The rear castors of a wheeled robot stand outside its two frame walls, on steel plates that would tilt under load, and this part ties the two sides together over the battery. With x from the robot's middle and z from the ground, the walls' outer faces are at x ±132 and their tops at z 205; the castor plates' upper faces lie at z 106 from x 132 to 275 on each side, the battery slides through below z 201, the deck's underside is at z 259, and leads cross at z 220 or higher from x 190 and at z 205 near x 240. Each castor swivels about a pin at x 203 and pushes up with 500 N at its wheel, which trails the pin by 30 mm and can swing straight outwards, to x 233. The robot works indoors, and 50 of these are needed a year.

With its wheel swung outwards, each castor pushes 101 mm outside its wall, which makes 500 × 0.101 = 51 N m on either side. With both wheels out the two moments are equal and opposite, and with only one out the walls bear the difference, so one plate can take both: a leg on each castor plate, joined by a band above the battery.

The plate is 3 mm S235, laser-cut in one piece and welded to the walls and castor plates. The band runs from z 205 to 252, as high as the deck allows with 7 mm to spare. Its bending stress is 51,000 / (3 × 47² / 6) = 46 MPa.

The legs are 118 mm wide at the foot, so they reach past the castor's middle. Their outer edges slope inwards to the band, which lets the leads pass above. A 42 mm hole in each leg saves weight and leaves at least 21 mm of plate all round.

The part in build123d (millimetres):

```python
"""Frame bulkhead, drawn flat: x runs from the robot's middle, y is the height above the ground, and the plate's mid-plane is z = 0."""

from build123d import *

FRAME_T = 3
PLATE_T = 6
WALL_X = 129
BRIDGE_Z = 205
BULKHEAD_TOP = 252
CASTOR_H = 100
HERE = Location()
CUT = Mode.SUBTRACT


def grid(xs, ys, z=0, at=HERE):
    return [at * Pos(x, y, z) for x in xs for y in ys]


def both(value):
    return -value, value


def raised(places, height):
    return [p * Pos(0, 0, height) for p in places]


def polygon(points, radius=0):
    face = Face(Wire.make_polygon([tuple(p) for p in points]))
    face = face if face.normal_at().Z > 0 else -face
    return face.fillet_2d(radius, face.vertices()) if radius else face


def symmetric(half, radius=0):
    """A polygon from the points of its +x half."""
    return polygon([*half, *((-x, y) for x, y in reversed(half))], radius)


def prism(face, start, end, plane=Plane.XY, mode=Mode.ADD):
    """Extrudes a flat outline between two heights over a plane."""
    extrude(plane.offset(start) * face, end - start, dir=plane.z_dir, mode=mode)


def posts(places, diameter, height, mode=Mode.ADD):
    with Locations(*raised(places, height / 2)):
        Cylinder(diameter / 2, abs(height), mode=mode)


foot, wall = CASTOR_H + PLATE_T, WALL_X + FRAME_T
with BuildPart() as bulkhead:
    prism(symmetric([(wall, BRIDGE_Z), (wall, foot), (wall + 118, foot), (wall + 118, foot + 10), (wall + 28, BULKHEAD_TOP)]), *both(FRAME_T / 2))
    posts(grid(both(wall + 44), [foot + 42], -FRAME_T / 2), 42, FRAME_T, CUT)

result = bulkhead.part
```
